Two servo motors stand out from a robot's shoulder, and this piece covers them against knocks and drips. The origin is the lying motor's axis on the mounting plane: x rearward, z up, y outward, in mm.
- Lying motor: 130 square, reaching y 190. Its flange is 12 thick with corners cut by 10; behind it the body is eight-sided, and from y 160 there is a round encoder of 82.
- Upright motor: 130 square, centred at x 183, y 96, from z -163 to 27. The plugs of both lie between them.
- A cast-iron gear deck under the upright motor fills x 44 to 256 up to z -156 at the mounting plane, and narrows outward to x 114 to 251 at its end, y 165.
- M6 threads in the mounting plane: (20, 89), (-90, -19) and (280, -113).
- It comes off straight outward, for motor changes.
- The motors run warm, and the screws must stay tight.
- Oil mist and graphite dust; 3,000 a year.

At 3,000 a year a mould pays for itself, and one ABS shell replaces a bent and welded box with many seams. The wall is 3.5 mm. The shell is about 344 × 289 mm at the rim and 216 mm deep, with some 22 mm left beyond the lying motor.

The sides widen toward the rim by about 1.6°, so the shell leaves its mould the same way it leaves the robot. A broad bevel joins them to the outer face, with both creases eased. Its slope changes round the shell, and the wall with it: on the underside it thins to about 2.7 mm.

The gear deck needs a notch, open toward the rim so that the hood can slide over it. Its sides lean 3°, because the mould's halves shut on each other there and steeper faces would gall. The notch's rear side stands at x 262 at the rim, and at its outer end it clears the deck by 2.35 mm. At x 260 it would clear by only 0.35 mm, and a raw casting can be a millimetre out, so the hood might jam before it seats.

Three tabs reach out to the threads. Warm ABS creeps under a screw head, so each tab has an 8.8 mm hole for a steel sleeve. The tab is 5.8 mm thick and the sleeve 6 mm long, and the screw clamps steel.

CAD program (CadQuery, mm):

```python
"""Shoulder hood, in the robot's own axes: the brief's origin is at x -150, y -6, z 525, and outward is -y."""

from math import acos, atan2, cos, degrees, hypot, radians, sin, sqrt, tan
import cadquery as cq

DRAFT = 2


def polar(r, angle, at):
    return (at[0] + r * cos(radians(angle)), at[1] + r * sin(radians(angle)))


def corners(*points):
    """An outline from its corners (u, v, radius), anticlockwise. An outline is the list of its arcs' circles; hollow ones are negative."""
    circles = []
    for before, (u, v, r), after in zip(points[-1:] + points[:-1], points, points[1:] + points[:1]):
        a, b = (cq.Vector(p[0] - u, p[1] - v, 0).normalized() for p in (before, after))
        centre = cq.Vector(u, v, 0) + (a + b).normalized() * (r / sin(acos(a.dot(b)) / 2))
        circles.append((centre.x, centre.y, r if b.cross(a).z > 0 else -r))
    return circles


def oblong(u0, v0, u1, v1, r):
    return corners((u0, v0, r), (u1, v0, r), (u1, v1, r), (u0, v1, r))


def grown(outline, by):
    return [(u, v, r + by) for u, v, r in outline]


def arcs_of(outline):
    """Start, middle and end of each arc; tangents join them."""
    normals = [degrees(atan2(b[1] - a[1], b[0] - a[0]) - acos((a[2] - b[2]) / hypot(b[0] - a[0], b[1] - a[1])))
               for a, b in zip(outline, outline[1:] + outline[:1])]
    arcs = []
    for k, (u, v, r) in enumerate(outline):
        sweep_angle = (normals[k] - normals[k - 1]) % 360 - (360 if r < 0 else 0)
        arcs.append([polar(r, normals[k - 1] + sweep_angle * share, (u, v)) for share in (0, 0.5, 1)])
    return arcs


def wire_at(y, outline):
    arcs = arcs_of(outline)
    path = cq.Workplane("XZ", origin=(0, y, 0)).moveTo(*arcs[0][0])
    for (_, middle, end), following in zip(arcs, arcs[1:] + arcs[:1]):
        path = path.threePointArc(middle, end).lineTo(*following[0])
    return path.close().val()


def lofted(*levels):
    """A body through levels (y, outline)."""
    return cq.Workplane(obj=cq.Solid.makeLoft([wire_at(y, outline) for y, outline in levels], True))


def drafted(outline, low, parting, draft=DRAFT):
    """A body that has the outline at the parting and draws from it down to low."""
    return lofted((low, grown(outline, -(parting - low) * tan(radians(draft)))), (parting, outline))


MOTOR_Y = -6
HOOD_SCREWS = [(-130, 614), (-240, 506), (130, 412)]
TAB_ROOTS = [(-130, 597), (-222, 506), (110, 412)]  # on the rim
HOOD_WALL = 3.5
TAB_T = 5.8
TAB_SLEEVE = 8.5
NOTCH_DRAFT = 3  # of the notch, where the halves of the mould shut on each other
NOTCH_Y = -174
SHOULDER_HOOD = [  # y, outline, width over which the crease is eased
    (-222, corners((-170, 370, 14), (57, 366, 14), (59, 544, 14), (44, 561, 14), (-22, 562, 14),
                   (-62, 558, 14), (-156, 565, 14), (-177, 542, 14), (-179, 446, 14)), 7),
    (-185, corners((-180, 352, 24), (111, 352, 18), (111, 598, 24), (80, 631, 24), (-8, 631, 24),
                   (-47, 598, 24), (-190, 598, 24), (-223, 565, 24), (-223, 438, 24)), 9),
    (MOTOR_Y, corners((-183, 347, 28), (116, 347, 22), (116, 600, 28), (82, 636, 28), (-10, 636, 28),
                      (-49, 603, 20), (-200, 603, 26), (-228, 575, 26), (-228, 437, 28)), 0)]


def hood_body(levels):
    """Face, bevel and sides of a hood. Each crease is eased by sections that cut its corner."""
    (face, small, ease_face), (knee, large, ease_knee), (rim, mouth, _) = levels

    def mix(a, b, share):
        return a[0] + (b[0] - a[0]) * share, [tuple(u + (v - u) * share for u, v in zip(p, q)) for p, q in zip(a[1], b[1])]

    bevel, edge, crease = (knee - face) * sqrt(2), (face, small), (knee, large)
    turns = [((face, grown(small, -ease_face)), edge, mix(edge, crease, ease_face / bevel)),
             (mix(crease, edge, ease_knee / bevel), crease, mix(crease, (rim, mouth), ease_knee / (rim - knee)))]
    return lofted(*[mix(mix(a, b, k / 3), mix(b, c, k / 3), k / 3) for a, b, c in turns for k in range(4)], (rim, mouth))


def hood_room(levels):
    (face, small, ease_face), (knee, large, ease_knee), (rim, mouth, _) = levels
    step = HOOD_WALL * tan(radians(22.5))
    return hood_body([(face + HOOD_WALL, grown(small, -step), ease_face - step),
                      (knee + step, grown(large, -HOOD_WALL), ease_knee - step), (rim, grown(mouth, -HOOD_WALL), 0)])


# A moulded shell with tabs and a notch that is open toward the rim
hood = hood_body(SHOULDER_HOOD)
for screw, root in zip(HOOD_SCREWS, TAB_ROOTS):
    hood = hood.union(drafted([(*screw, 9), (*root, 14)], MOTOR_Y - TAB_T, MOTOR_Y))

sleeve_holes = (
    cq.Workplane("XZ", origin=(0, MOTOR_Y, 0))
    .pushPoints(HOOD_SCREWS)
    .circle((TAB_SLEEVE + 0.3) / 2)
    .extrude(TAB_T)
)
notch = drafted(oblong(-123, 327, 112, 381, 11), NOTCH_Y, MOTOR_Y, draft=NOTCH_DRAFT)

result = hood.cut(sleeve_holes).cut(hood_room(SHOULDER_HOOD)).cut(notch)
```
